- Job: carry the field of a two-pole, three-phase external-rotor motor, and hold the aluminium conductors cast through it.
- Stator inside it: 67 mm across, 25 mm long, twelve slots, teeth 5 mm wide. The air gap is to be 0.3 mm.
- Steel cup round it: seat 91.8 mm, 25 mm long, wall 1.6 mm. The core passes its torque to the cup by a tight fit of 0.08 mm.
- Conductors: at least 280 mm² of aluminium in all, near the air gap, joined by rings at both ends.
- Torque: 0.4 N m at start. The motor must run up without hanging at a low speed.
- Supply: 50 or 60 Hz. Air with oil mist.
- 20,000 a year.

Rotor frequency is low when running but equals the supply's at start, so I stack 0.5 mm sheets of M400-50A. The stamping die interlocks them.

Twenty-eight round holes of 3.8 mm on a 72.5 mm circle give 318 mm² for the aluminium. They leave a bridge of 0.55 mm to the finished bore. As stamped, before the bore is ground, it is wider and so punches cleanly. Outside the holes there are 7.8 mm of steel. With the cup's 1.6 mm that makes 9.4 mm, close to the 6 × 5 × (2/π) / 2 = 9.5 mm that the stator's teeth call for.

The sheets turn by 20 degrees over the stack. This skew weakens the harmonics of the twelve slots, which could otherwise hold the rotor at a crawl. Bore and outside are ground to 67.6 and 91.88 mm after casting, since casting disturbs both.

The model, in FreeCAD:

```python
"""Rotor core."""

import FreeCAD as App
import Part
from FreeCAD import Vector

CORE_SEAT_D = 91.8
ROTOR_FIT = 0.08
STATOR_D = 67
AIR_GAP = 0.3
STACK_Z, STACK_H = 41, 25  # 1.4 T in the teeth and both yokes at 200 V, 50 Hz
BARS, BAR_D, BAR_CIRCLE = 28, 3.8, 72.5
SKEW = 20  # degrees that the bars turn over the stack, so that the motor doesn't crawl


def tube(outside, bore, height, z=0):
    base = Vector(0, 0, z)
    return Part.makeCylinder(outside / 2, height, base).cut(Part.makeCylinder(bore / 2, height, base))


def cage_bar():
    """Round in each sheet of the core, and skewed."""
    helix = Part.makeHelix(STACK_H * 360 / SKEW, STACK_H, BAR_CIRCLE / 2)
    profile = Part.Wire(Part.makeCircle(BAR_D / 2, Vector(BAR_CIRCLE / 2, 0, 0)))
    bar = Part.Wire(helix.Edges).makePipeShell([profile], True, True)
    return bar.translated(Vector(0, 0, STACK_Z))


stock = 0

core = tube(CORE_SEAT_D + ROTOR_FIT + 2 * stock, STATOR_D + 2 * (AIR_GAP - stock), STACK_H, STACK_Z)
bar = cage_bar()
core = core.cut([bar.rotated(Vector(0, 0, 0), Vector(0, 0, 1), i * 360 / BARS) for i in range(BARS)])

result = core
Part.show(result)
```
